A small rocker latches a transceiver in its cage, and this part keeps its post pushed out. Measured in mm from the module's front, midline and underside, it must press up on a pip at x 3.2, z -1.6, with about 0.8 N at rest and under 2 N when the pip is driven down by 0.65. It is fixed on two 0.8 studs at x 12, y ±5.25, against a seat at z 0.55. On the way it passes the rocker's arm, 4.4 wide, and two fixed ribs at y ±2.4 to ±5.05, which reach down to z -0.6 as far as x 7.05 and slope up to z 0.4 at x 7.7. Outside the ribs, from y ±5.05 outward, two fixed hooks reach down to z -1.55 from x 5.75 to 7 and slope up to z -0.55 at x 8. The cage's floor begins at x 8, just under z 0. Yearly need: 500,000, for indoor use at 0 to 70 °C.

The part has to go under the ribs and yet be above the cage's floor at x 8, so it climbs steeply, at 60°, in about 2.2 mm of length. A flat leaf can do that and still be soft enough.

I stamp it from 301 spring strip, 0.15 mm thick, along the rolling direction, and tumble it. The bend radius of 0.8 is more than five thicknesses.

A wide head lies under the pip. Behind it a fork, 5.0 mm wide, leaves 0.3 on each side of the arm. The two legs are 2.3 wide and end in ears with 0.9 holes for the studs. With an estimated 1.6 N when open, the legs see 1.6 x 6.4 / 0.01725 = about 590 MPa where they start to widen into the ears. A 1.3 mm radius eases that corner.

The shape is drawn as fitted. When free, the head stands higher, and that gives the force at rest.

The model, in CadQuery:

```python
"""Latch spring. Its ears are staked to the body. Free, its head stands higher than drawn, so it presses the rocker's front up."""

from math import cos, radians, sin
import cadquery as cq

WIDTH = 13.5
HEIGHT = 8.5
ARM_W = 4.4
SPRING_T, SPRING_X, SPRING_Z, HEAD_W, HEAD_L, HEAD_R = 0.15, 0.95, -1.75, 11.4, 3.0, 0.8
FORK_X = 4.8
FORK_Y = ARM_W / 2 + 0.3
LEG_Y = 4.8
EAR_X = 10.9
EAR_END = 13.45
EAR_Y = 6.5
EAR_Z = 0.4
EAR_R = 1.3
CLIMB, CLIMB_R = 60, 0.8  # the legs climb clear of the cage's floor before x 8, where it begins
CLIMB_L = (EAR_Z - SPRING_Z - (2 * CLIMB_R + SPRING_T) * (1 - cos(radians(CLIMB)))) / sin(radians(CLIMB))
FLAT = 5.2  # the flat run at each end of the climb
STUD_X = 12.0
STUD_Y = 5.25
STUD_HOLE = 0.9


def mirrored(half):
    """A whole outline from its half at +y."""
    return [(x, -y, r) for x, y, r in half] + half[::-1]


def pair(x, y):
    """A place and its mirror image."""
    return [(x, y), (x, -y)]


def spring_outline():
    """Half of the latch spring from below: head, leg, ear, and the fork round the rocker's arm."""
    head = SPRING_X + HEAD_L
    return [(SPRING_X, HEAD_W / 2, HEAD_R), (head, HEAD_W / 2, 0.5), (head, LEG_Y, 0.2), (EAR_X, LEG_Y, EAR_R), (EAR_X, EAR_Y, 0.3), (EAR_END, EAR_Y, 0.2),
            (EAR_END, FORK_Y, 0.2), (FORK_X, FORK_Y, 0.5)]


# Edge view of the bent leaf: along its underside, then back along its top
run, rise = sin(radians(CLIMB)), 1 - cos(radians(CLIMB))
climb_x, climb_z = CLIMB_L * cos(radians(CLIMB)), CLIMB_L * sin(radians(CLIMB))
outer_r = CLIMB_R + SPRING_T
leaf = (
    cq.Workplane("XZ")
    .moveTo(SPRING_X, SPRING_Z)
    .hLine(FLAT)
    .tangentArcPoint((outer_r * run, outer_r * rise))
    .line(climb_x, climb_z)
    .tangentArcPoint((CLIMB_R * run, CLIMB_R * rise))
    .hLine(FLAT)
    .vLine(SPRING_T)
    .hLine(-FLAT)
    .tangentArcPoint((-outer_r * run, -outer_r * rise))
    .line(-climb_x, -climb_z)
    .tangentArcPoint((-CLIMB_R * run, -CLIMB_R * rise))
    .hLine(-FLAT)
    .close()
    .extrude(WIDTH, both=True)
)

# Flat outline with its rounded corners and stud holes
corners = mirrored(spring_outline())
outline = cq.Workplane("XY").polyline([(x, y) for x, y, r in corners]).close().extrude(HEIGHT, both=True)
for x, y, r in corners:
    outline = outline.edges("|Z").edges(cq.selectors.NearestToPointSelector((x, y, 0))).fillet(r)
studs = cq.Workplane("XY").pushPoints(pair(STUD_X, STUD_Y)).circle(STUD_HOLE / 2).extrude(HEIGHT, both=True)

result = leaf.intersect(outline.cut(studs))
```
